A lift-out rack holds nine plain 13 x 75 mm sample tubes in a cooled carousel. The rack is an ABS tray with a hanging skirt, open below. Design the bottom on which the tubes stand.

Datum: carousel axis, level with the underside of the rack's rim; angles from the rack's middle.
- Tube centres: radius 94 at ±6° and ±18°; radius 116 at 0°, ±10.5° and ±21°.
- The skirt ends 56 below the datum. There its outside spans radii 68.9 to 131.1 and its inside 70.1 to 129.9. The sides run parallel to radial lines at ±30°, 4.9 and 6.1 inside them. The corners are rounded, by 3.1 outside and 1.9 inside. The outer wall is cut away over most of its width, for a barcode reader.
- Tubes stand 55 below the datum, upright, and lift out by hand. At the datum, the tray guides each in a 13.5 hole over its centre.
- Screw heads in the well lie 58.8 below the datum.
- Load: nine filled tubes, under 0.1 kg. Condensation and spilt milk must not collect under a tube.
- 900 a year.

Nine identical cups, 900 parts a year and a joint to an ABS rack point to moulded ABS, which can be solvent welded into the skirt.

The plate is 2 mm thick in two steps. The upper millimetre fits inside the skirt with 0.05 play and locates the floor. The lower one reaches out under the skirt's edge and sets the height. The underside is then 57 below the datum, 1.8 clear of the screw heads.

Each tube stands in a cup 6 high. The bore is 13.5 at the mouth, so a 13 mm tube drops in freely, and it narrows by 0.2 toward the floor. Walls are 1.3 thick at the root and lean 1° for release. Neighbouring cups keep almost 4 mm between them.

A 2.5 mm hole beside the middle of each cup drains it into the well.

The model, in CadQuery:

```python
"""Sample rack floor."""

import math
import cadquery as cq


def tan(degrees):
    return math.tan(math.radians(degrees))


def polar(r, degrees, about=(0, 0)):
    return about[0] + r * math.cos(math.radians(degrees)), about[1] + r * math.sin(math.radians(degrees))


def shifted(points, by):
    return [(u + by[0], v + by[1]) for u, v in points]


def sector(r0, r1, angle, inset, r, start, end):
    """A plate in the shape of a ring's sector about the x axis, its sides moved in by inset and its corners rounded."""
    inner, outer = [angle / 2 - math.degrees(math.asin(inset / radius)) for radius in (r0, r1)]
    return (
        cq.Workplane("XY", origin=(0, 0, start))
        .moveTo(*polar(r0, inner))
        .threePointArc((r0, 0), polar(r0, -inner))
        .lineTo(*polar(r1, -outer))
        .threePointArc((r1, 0), polar(r1, outer))
        .close()
        .extrude(end - start)
        .edges("|Z")
        .fillet(r)
    )


RACKS = 6
RACK_RS = (68, 132)
RACK_INSET = 4
RACK_DECK = 2
RACK_SKIRT = 56
RACK_WALL = (0.3, 2.7)
RACK_DRAFT = RACK_SKIRT * tan(0.6)
RACK_FLOOR = 1 - RACK_SKIRT
CUP_H = 6
SEAT_PLAY = 0.5
TUBE_D = 13
TUBE_SEATS = [polar(94, a) for a in (-18, -6, 6, 18)] + [polar(116, a) for a in (-21, -10.5, 0, 10.5, 21)]


def rack_section(depth, start, end):
    """The opening in which a rack hangs, drawn in by depth all round, from start to end in height."""
    return sector(
        RACK_RS[0] + depth, RACK_RS[1] - depth, 360 / RACKS, RACK_INSET + depth, 4 - depth, start, end
    )


seat, wall, lean = (TUBE_D + SEAT_PLAY) / 2, 1.2, CUP_H * tan(1)

floor = rack_section(RACK_WALL[0] + RACK_DRAFT, RACK_FLOOR - RACK_DECK, -RACK_SKIRT).union(
    rack_section(RACK_WALL[1] - RACK_DRAFT + 0.05, -RACK_SKIRT, RACK_FLOOR)
)

# A cup's wall, tapered inside and out
cup = (
    cq.Workplane("XZ")
    .polyline([
        (seat - lean, RACK_FLOOR),
        (seat + wall, RACK_FLOOR),
        (seat + wall - lean, RACK_FLOOR + CUP_H),
        (seat, RACK_FLOOR + CUP_H),
    ])
    .close()
    .revolve(360, (0, 0, 0), (0, 1, 0))
)
for x, y in TUBE_SEATS:
    floor = floor.union(cup.translate((x, y, 0)))

# Drain holes
drains = (
    cq.Workplane("XY", origin=(0, 0, RACK_FLOOR - RACK_DECK))
    .pushPoints(shifted(TUBE_SEATS, (2.5 - seat, 0)))
    .circle(2.5 / 2)
    .extrude(RACK_DECK)
)
floor = floor.cut(drains)

result = floor
```
